- Drives an underwater vehicle. It is left-handed: going ahead it turns anticlockwise, seen from behind.
- Datum: the axis of a 3 x 20 mm cross pin in the shaft, positive aft.
- Shaft: 9.94 mm across, ending at +23.5, with an M5 thread in its end for a screw and a 10 mm washer.
- Duct: 110 mm bore, from −16 to +39. The fixed arms ahead of the propeller end at −5; the heads of their three screws, 14.5 mm off the axis, reach −3.35.
- Torque 2 N m, 3 N m at peak, at 3,000 rpm. Thrust 130 N.
- Sea water with sand and weed.
- 24 a year; no moulds may be made.

Twisted blades at 24 a year without a mould point to printing. PA12 powder needs no supports between the blades and stands sea water. A blade that hits a stone breaks cheaply, before the gears do.

Six blades of 95 mm pitch reach 108.6 mm across, 0.7 mm short of the duct. They thin from about 3.45 mm at the hub to 1.7 mm at the tip. Each carries about 22 N some 23 mm out from the hub, which gives roughly 14 MPa at the root; PA12 breaks near 48 MPa.

The hub is 30 mm across and 30 mm long. A slot across its front face drops over the pin, so the torque does not depend on the screw. At 3 N m each end of the pin presses with 200 N. Over the pin's full width that would be 14 MPa, but the round pin meets the slot's flat wall along a line: it dents the PA12 by up to 0.06 mm before the pressure falls to 48 MPa. That adds little to the 0.3 mm of play that the slot has anyway. The bore stops 4 mm short of the rear face, and the screw and washer press on that web and draw the slot's floor onto the pin. The shaft ends 0.5 mm short of the web, so the pin and the PA12 take the whole pull: tighten the screw to 0.5 N m only, about 500 N, and secure it with threadlocker.

The model, in FreeCAD:

```python
"""Left propeller. z runs aft from the duct's front edge; the pin's axis, the brief's datum, lies at z = 16."""

import math
import FreeCAD as App
import Part
from FreeCAD import Vector


def sin(degrees):
    return math.sin(math.radians(degrees))


def cos(degrees):
    return math.cos(math.radians(degrees))


CLEAR = {2: 2.2, 2.5: 2.7, 3: 3.4, 4: 4.5, 5: 5.5, 6: 6.6, 8: 9, 10: 11}  # clearance holes
LEAD_IN = 0.5
DUCT_L = 55
SHAFT_D = 10
PROP_Z0, PROP_Z1, PROP_HUB_D, PROP_D, PROP_PITCH, BLADES, BLADE_Z = 14, 44, 30, 108.6, 95, 6, 29
BLADE_ROWS = [(12, 19, 3.6, 0), (24, 23, 3, 0), (36, 28, 2.4, 1.5), (46, 31, 2, 4), (57, 27, 1.6, 8)]  # radius, chord, thickness, skew
PROP_SHAFT_END, DRIVE_PIN_D, DRIVE_PIN_L, DRIVE_PIN_Z = 39.5, 3, 20, 16


def slot(center, along, across, length, width):
    """A closed slot outline; along and across are its unit directions."""
    r = width / 2
    a, b = along * (length / 2 - r), across * r
    tip = along * (length / 2)
    return Part.Wire([
        Part.LineSegment(center - a - b, center + a - b).toShape(),
        Part.Arc(center + a - b, center + tip, center + a + b).toShape(),
        Part.LineSegment(center + a + b, center - a + b).toShape(),
        Part.Arc(center - a + b, center - tip, center - a - b).toShape(),
    ])


def blade(hand):
    sections = []
    for radius, chord, thickness, skew in BLADE_ROWS:
        angle = math.degrees(math.atan2(PROP_PITCH, 2 * math.pi * radius))
        center = Vector(radius, hand * skew * cos(angle), BLADE_Z + skew * sin(angle))
        along = Vector(0, cos(angle), hand * sin(angle))
        across = Vector(0, -hand * sin(angle), cos(angle))
        sections.append(slot(center, along, across, chord, thickness))
    loft = Part.makeLoft(sections, True, False, False, 8)
    return loft.common(Part.makeCylinder(PROP_D / 2, DUCT_L))


hand = -1

bore, floor = SHAFT_D + 0.3, PROP_SHAFT_END + 0.5

hub = Part.makeCylinder(PROP_HUB_D / 2, PROP_Z1 - PROP_Z0, Vector(0, 0, PROP_Z0))
hub = hub.makeChamfer(1, [e for e in hub.Edges if abs(e.CenterOfMass.z - PROP_Z0) < 0.01])
hub = hub.makeFillet(7, [e for e in hub.Edges if abs(e.CenterOfMass.z - PROP_Z1) < 0.01])

one_blade = blade(hand)
blades = [one_blade.rotated(Vector(0, 0, 0), Vector(0, 0, 1), i * 360 / BLADES) for i in range(BLADES)]
part = hub.multiFuse(blades).removeSplitter()

part = part.cut([
    Part.makeCone(bore / 2 + 0.5, bore / 2, LEAD_IN, Vector(0, 0, PROP_Z0)),
    Part.makeCylinder(bore / 2, floor - PROP_Z0 - LEAD_IN, Vector(0, 0, PROP_Z0 + LEAD_IN)),
    Part.makeCylinder(CLEAR[5] / 2, PROP_Z1 - floor, Vector(0, 0, floor)),
])

pin_l, pin_w = DRIVE_PIN_L + 1, DRIVE_PIN_D + 0.3
part = part.cut(Part.makeBox(pin_l, pin_w, DRIVE_PIN_Z, Vector(-pin_l / 2, -pin_w / 2, DRIVE_PIN_D / 2)))

result = part.removeSplitter()
Part.show(result)
```
